- **What it does:** the surveyor turns it by fingertip for fine aiming. It only turns an encoder, so the torque is slight, but any slip or wobble is felt.
- **Datum:** the floor of a recess in the instrument's side cover, on the encoder's axis, heights outward.
- **Encoder:** a nut, 11.5 mm over its corners, to height 2; a 7 mm neck to 4.7; then a 6 mm shaft to 17.7. The last 10 mm of the shaft have a flat, 1.5 mm from the axis.
- **Recess:** 27 mm across at its floor, widening 6° a side. On one of the two covers it steps out to 34.4 mm at height 5.9.
- **Room outward:** to height 20.7, the instrument's width limit.
- **Surroundings:** sun, rain, dust, -20 to +50 °C.
- **Yearly need:** 3,000, two for each instrument.

Fingertip aiming wants a large rim and a firm hold on the shaft. The rim is 33 mm across, which leaves 0.7 mm all round in the stepped recess, and 14 mm high with 44 fine flutes. Its top lies at height 20.7, right at the width limit.

I mould it in ASA, which stands sunlight. The main walls are 1.7 to 2.3 mm, with a hub in the middle. A moulded bore needs draft, and on a tapered bore the knob would wobble. So the hub is moulded at 5.5 to 5.7 mm and milled straight to 6.05 mm.

An M3 set screw bears near the middle of the shaft's flat. A rib beside the hub gives its thread more length than the thin hub wall could. The hole is tapped in from the rim.

A thin collar, 24 mm across, reaches 5.7 mm below the rim into the recess and surrounds the nut. It stops 1 mm above the floor, so it doesn't rub.

CAD program (CadQuery, mm):

```python
"""Drive knob. z runs outward from the rim's lower edge, which lies 6.7 mm above the recess's floor."""

import math
import cadquery as cq

WIDTH = 226  # over the knobs
WALL = 2.3  # of the mouldings
KNOB_SEAT, KNOB_D, KNOB_H = 92.3, 33, 14


def flutes(count, diameter, groove, start, end):
    """Grip flutes round a knob; they deepen toward its top, for draft."""
    length = end - start
    root = groove / 2 + length * math.tan(math.radians(1.5))
    flute = cq.Solid.makeCone(groove / 2, root, length)
    return (
        cq.Workplane("XY", origin=(0, 0, start))
        .polarArray(diameter / 2 + groove * 0.2, 180 / count, 360, count)
        .eachpoint(lambda loc: flute.moved(loc))
    )


KNOB_NECK = WIDTH / 2 - KNOB_H - KNOB_SEAT - 1
KNOB_BORE = 6.05
KNOB_BORE_END = 11.5
KNOB_SCREW_Z = 6.5

floor = KNOB_H - WALL
profile = [
    (0, KNOB_H), (KNOB_D - 0.6, KNOB_H), (KNOB_D, 0), (KNOB_D - 4.4, 0), (KNOB_D - 4.9, floor),
    (24.4, floor), (24, -KNOB_NECK), (20.6, -KNOB_NECK), (20.2, floor),
    (10, floor), (9.7, 2), (5.7, 2), (5.5, floor), (0, floor),
]  # (diameter, z)

knob = (
    cq.Workplane("XZ")
    .polyline([(d / 2, z) for d, z in profile])
    .close()
    .revolve(360, (0, 0, 0), (0, 1, 0))
    .edges(">Z")
    .fillet(2)
)
knob = knob.cut(flutes(44, KNOB_D - 0.2, 1.1, 0, KNOB_H))

# rib for the set screw
rib = cq.Workplane("YX", origin=(0, 7.25, floor)).rect(7.5, 6).extrude(floor - 2.5, taper=0.7)
knob = knob.union(rib)

bore = cq.Workplane("XY", origin=(0, 0, 2)).circle(KNOB_BORE / 2).extrude(KNOB_BORE_END - 2)
knob = knob.cut(bore)

# M3 set screw, from the rim into the bore
screw_hole = (
    cq.Workplane("XZ", origin=(0, KNOB_D / 2, KNOB_SCREW_Z))
    .circle(3 / 2)
    .extrude(KNOB_D / 2 - 1.5)
)
knob = knob.cut(screw_hole)

result = knob
```
